Needed: the moving piece between a stack of disc springs and a large air pad. It presses the pad against its track and lets it swivel. Film and track errors move it by hundredths of a millimetre; the worst load is 1600 N.

Everything is measured from the centre of the swivel, which lies level with the pad's back:
- The pad has a 90 degree cone for a ball of 12 mm diameter.
- A threaded housing surrounds the piece. Its bore is 14.3 mm, begins 3 mm behind the centre and has its floor at 31.1 mm. On one of the three pads the whole housing sits 0.6 mm closer, for more preload.
- The springs are 14 mm outside and 7.2 inside, and fill the last 14.3 mm before the floor, or 13.7 on that one pad.

The piece must not jam when the pad tilts. We make 180 a year.

Ball, guide and spring pin share one axis, so the plunger is turned from C45 bar in one piece, 34.6 long. The ball's end is induction hardened, because it works in the pad's cone.

The ball has a 6 mm radius and runs into a 12 mm neck. Under 1600 N the neck sees 14 MPa. The wider body starts 3 mm behind the ball's centre, which leaves the pad free to tilt.

The body is 14.2 mm in diameter, 0.1 under the bore, and 13.8 long. A guide about as long as it is wide does not jam under a side push from the pad. Its shoulder at 16.8 mm is the spring's seat.

The pin is 7 mm in diameter, 0.2 under the discs, and keeps all but the last few in line. Those lie beyond its end, where the housing's bore centres them with 0.3 of play. The pin ends at 28.6, so it stays 2.5 mm off the housing's floor, and still 1.9 in the tighter one.

The model, in FreeCAD:

```python
"""Plunger."""

import math
import FreeCAD as App
import Part
from FreeCAD import Vector

ball = 6  # the radius of the plunger's ball
bore, pin_diameter = 14.3, 7
stack = (16.8, 31.1)  # DIN 2093 A14 nested in pairs: 15.2 free, 820 N as fitted, against the 575 N that yaw of the machine's moving bridge puts on a pad when its drive pulls hardest

THREAD_START = 3  # where the housing and the plunger's wider body begin, above the ball's centre, which is the origin


def ball_end(ball):
    middle = ball * math.sqrt(0.5)
    return Part.Arc(Vector(0, 0, -ball), Vector(middle, 0, -middle), Vector(ball, 0, 0)).toShape()


def plunger_profile():
    r, pin, (low, high) = bore / 2 - 0.05, pin_diameter / 2, stack
    corners = [(ball, 0), (ball, THREAD_START), (r - 0.3, THREAD_START), (r, THREAD_START + 0.3), (r, low), (pin, low), (pin, high - 3), (pin - 0.5, high - 2.5), (0, high - 2.5), (0, -ball)]
    outline = Part.makePolygon([Vector(x, 0, z) for x, z in corners])
    return Part.Face(Part.Wire([ball_end(ball)] + outline.Edges))


result = plunger_profile().revolve(Vector(0, 0, 0), Vector(0, 0, 1), 360)
Part.show(result)
```
